- A threaded stud takes the data wire of an alternator regulator. This piece links the stud to the circuit and also anchors it against being pulled out of its plastic boss.
- Stud axis: (-37.2, 34.8), in mm from the shaft axis. The stud's 6 mm shank stands on top of the piece. A 3.2 mm tail goes through and is headed over below, to 4.6 mm.
- Circuit: a copper foot, 2.5 mm wide, is soldered on top at (-25.3, 33.1), lying at 60° to x.
- Load: 100 N along the stud, away from the piece. The current is only a signal.
- Moulded into plastic apart from the solder place; it must not turn about the stud in the mould.
- 200,000 pieces a year, in salt-laden air.

The pull sets the shape here; the signal current needs hardly any metal. Round the stud the track widens to a disc 8 mm across. Outside the 6 mm shank that leaves a ring of 22 mm² under the plastic, so 100 N presses on it with only 4.5 MPa. The 3.3 mm hole passes the tail with 0.1 mm of play and leaves the 4.6 mm head 0.65 mm of overlap all round.

Steel strip, DC01, 0.6 mm thick, stands the riveting. The head would have to shear through π x 4.6 x 0.6 = 8.7 mm², at 12 MPa. The track is blanked flat in one stroke and tinned.

An arm leads to a straight end, 3.2 mm wide and set at 60°, which gives the 2.5 mm foot 0.35 mm of margin on each side. A 1 mm hole just behind the foot takes a mould pin. Together with the stud it stops the track from turning.

The model, in FreeCAD:

```python
"""Data track."""

import FreeCAD as App
import Part
from FreeCAD import Vector
from math import cos, radians, sin

PARTING = 17.5
PIN_NOSE = 1
TONGUE_NOSE = 16.4
STUD = (-37.2, 34.8)
RIVET_HOLE = 3.3
STUD_LAND = 4
BAY_ANGLE = 60
BOARD_AT = (3.1, 30.4)
LINKS = {"data": (1, 8.1)}  # the board's end, and the place across it
STRIP = 0.6
TRACK_R = 0.5
TONGUE_W, TONGUE_TIP = 3.2, 11.3  # the end that carries a link, from the board's middle
DATA_ARM = [(-21.2, 37.1), (-24, 38.7), (-35, 37), (-35, 33.8), (-26.3, 34.7)]


def turn(angle, u, v):
    a = radians(angle)
    return u * cos(a) - v * sin(a), u * sin(a) + v * cos(a)


def on_tongue(name, x, side=0):
    """A point on the strip that carries a link, x from the board's middle."""
    end, y = LINKS[name]
    return turn(BAY_ANGLE, BOARD_AT[0] + end * x, BOARD_AT[1] + y + side * TONGUE_W / 2)


def tongue(name):
    return [on_tongue(name, TONGUE_TIP, side) for side in (1, -1)]


def make_data_track():
    points = [Vector(x, y, PARTING) for x, y in tongue("data") + DATA_ARM]
    outline = Part.makePolygon(points + points[:1])
    arm = Part.Face(outline).extrude(Vector(0, 0, STRIP))
    stud = Vector(*STUD, PARTING)
    land = Part.makeCylinder(STUD_LAND, STRIP, stud)
    track = arm.fuse(land).removeSplitter()
    upright = [e for e in track.Edges if e.BoundBox.ZLength > STRIP / 2]
    track = track.makeFillet(TRACK_R, upright)
    nose = Vector(*on_tongue("data", TONGUE_NOSE), PARTING)
    track = track.cut(Part.makeCylinder(RIVET_HOLE / 2, STRIP, stud))
    return track.cut(Part.makeCylinder(PIN_NOSE / 2, STRIP, nose))


result = make_data_track()
Part.show(result)
```
